The dust bin of a cleaning robot slides out rearward and must lock by itself when pushed in. Datum: x from the middle, y rearward from the robot's centre, z up.

1. The latch is fixed on the bin's lid by one 2.2 mm screw at y 118, on a boss and cross rib at z 70.3. It lies in a tub 26.6 mm wide, floor at z 62, open to the rear.
2. The robot's deck passes above, z 75 to 77, with a slot at x ±8, y 138.5 to 146.2. The slot's rear edge is to hold the bin, which a stop in its bay keeps from going further forward.
3. Behind the slot the lowest edge that the latch must pass is the deck's underside, at z 75.
4. A thumb reaches in from behind, beyond y 160 and below z 80. Less than 10 N should free the bin.
5. The bin is pulled with about 10 N, daily for years.
6. Yearly quantity: 60,000.

A separate spring would add a part, so the latch is one bending leaf in acetal, which keeps its spring through many small bends.

The leaf is 1.6 mm thick and 25.6 mm wide, and bends behind the screw. Two teeth rise 1.2 mm into the slot, with upright rear faces 0.6 mm from its edge. Their front faces slope at about 28 degrees, so pushing the bin in presses the leaf down.

To release, the teeth must sink 1.2 mm. With the thumb about 41 mm behind the bending line and the teeth at 26.6 mm, bending the leaf so far takes 2.6 N and stresses it to some 10 MPa, far below what acetal bears.

The gap of 0.6 mm keeps the latch from jamming. The sinking leaf slopes by about 0.07 at the teeth and tips them rearward: their top edges, 5.1 mm above the leaf's middle, swing back some 0.35 mm, and the bin's stop lets it yield no further than the gap. With a gap of 0.2 mm the teeth could catch on the slot's edge at release, and could stay under the deck when the bin is pushed home. So their rear faces stand at y 145.6, which leaves 0.25 mm to spare. In return, the locked bin can shift rearward by 0.6 mm.

Behind the teeth the leaf steps down to z 65.7, which makes room for the thumb above it. The tail still has 3.7 mm to the tub's floor, which then stops a hard press.

The model, in OpenSCAD:

```openscad
// Bin latch. A leaf whose two teeth rise into the deck.

$fn = 96;

SMALL_CLEAR = 2.5;
SIDES = [1, -1];  // left, right
DECK_UNDER = 75;
BIN_FACET = 161;
BIN_LATCH_Y = 118;
BIN_LATCH_Z = 70.3;
BIN_CATCH_Y = 146;
BIN_TAIL = [150, 65.7];

z0 = BIN_LATCH_Z;
z1 = BIN_LATCH_Z + 1.6;
end = BIN_FACET + 3;
step = BIN_TAIL[0];
tail = BIN_TAIL[1];
back = BIN_CATCH_Y - 0.4;  // 0.6 from the slot's edge, as the bending leaf tips the teeth rearward

// An outline in (y, z), drawn out along x.
module along_x(x0, x1) {
    translate([min(x0, x1), 0, 0])
        rotate([90, 0, 90])
            linear_extrude(height = abs(x1 - x0))
                children();
}

module leaf() {
    along_x(-12.8, 12.8)
        polygon([
            [BIN_LATCH_Y - 6, z0],
            [step - 1.7, z0],
            [step - 1.6, tail],
            [end, tail],
            [end, tail + 1.5],
            [step, tail + 1.5],
            [step - 0.1, z1],
            [BIN_LATCH_Y - 6, z1]
        ]);
}

module tooth(s) {
    along_x(s * 4, s * 5.8)
        polygon([
            [back - 11, z1 - 0.5],
            [back + 0.05, z1 - 0.5],
            [back, DECK_UNDER + 1.2],
            [back - 2, DECK_UNDER + 1.2]
        ]);
}

difference() {
    union() {
        leaf();
        for (s = SIDES) tooth(s);
    }
    translate([0, BIN_LATCH_Y, z0 - 1])
        cylinder(d = SMALL_CLEAR, h = z1 - z0 + 2);
}
```
